This part joins the lead nut of a small lift to the nest on top, which bears a 50 N stack of microplates; separate rods guide the nest and keep it from turning. Between the nut's flange and the nest's underside are 52.2 mm; the flange is 22 mm across with holes on a 16 mm circle, the nut's 10.2 mm barrel reaches 10 mm up from it, and the 8 mm screw stands 4 mm above the nest's underside when the lift is down. The whole moves 53.5 mm in a 25 mm bore, where an inductive sensor with an adjustable gap looks at the lowest few millimetres, a stall may press with about 150 N, still to be tested, and 500 are built a year.

Everything here lies round one axis, so it is a tube turned from 24 mm bar in 6061, parted off and faced to 52.2 mm. That leaves 0.5 mm all round in the 25 mm bore, and a smooth metal side for the sensor at any angle.

The hole is 10.4 mm right through. It centres the nut's barrel with 0.1 mm of play all round, and lets the screw pass out at the top when the lift is down.

The load doesn't decide the wall: 150 N on 367 mm² is 0.4 MPa. The threads do. Two M3 screws hold the nut from below, 8 mm from the axis, and two hold the nest from above, 8.8 mm from it. In a wall of 6.8 mm each thread keeps at least 1.3 mm of metal on both sides.

Aluminium keeps the moving weight down, and anodising protects it from spills.

The model, in FreeCAD:

```python
"""Ram. Heights count from the bench: the nut's flange seats at 66.8, the nest at 119."""

import FreeCAD as App
import Part
from FreeCAD import Vector

UP, DOWN = Vector(0, 0, 1), Vector(0, 0, -1)
BOTH = (-1, 1)
FLOOR_Z1 = 34
RAIL_H = 24
SHUTTLE_Z1 = FLOOR_Z1 + RAIL_H + 5
RAM_D = 24
NEST_Z0 = 119
NEST_Z1 = 125
NUT_FLANGE = 3.5
NUT_BORE = 10.4
RAM_Z0 = SHUTTLE_Z1 + 0.3 + NUT_FLANGE

# diameter, length, places of the heads, and the way the heads face
SCREWS = {
    "Lift nut screw": (3, 10, [Vector(0, i * 8, RAM_Z0 - NUT_FLANGE) for i in BOTH], DOWN),
    "Ram screw": (3, 16, [Vector(i * 8.8, 0, NEST_Z1) for i in BOTH], UP),
}
PITCH = {3: 0.5}


def pin(d, z0, z1):
    return Part.makeCylinder(d / 2, z1 - z0, Vector(0, 0, z0))


def tap(name, past=3):
    """Threads for these screws, so many pitches past their tips."""
    d, length, places, way = SCREWS[name]
    return [Part.makeCylinder(d / 2, length + past * PITCH[d], p, way * -1) for p in places]


ram = pin(RAM_D, RAM_Z0, NEST_Z0)
ram = ram.cut(pin(NUT_BORE, RAM_Z0, NEST_Z0))
for hole in tap("Lift nut screw") + tap("Ram screw"):
    ram = ram.cut(hole)

result = ram
Part.show(result)
```
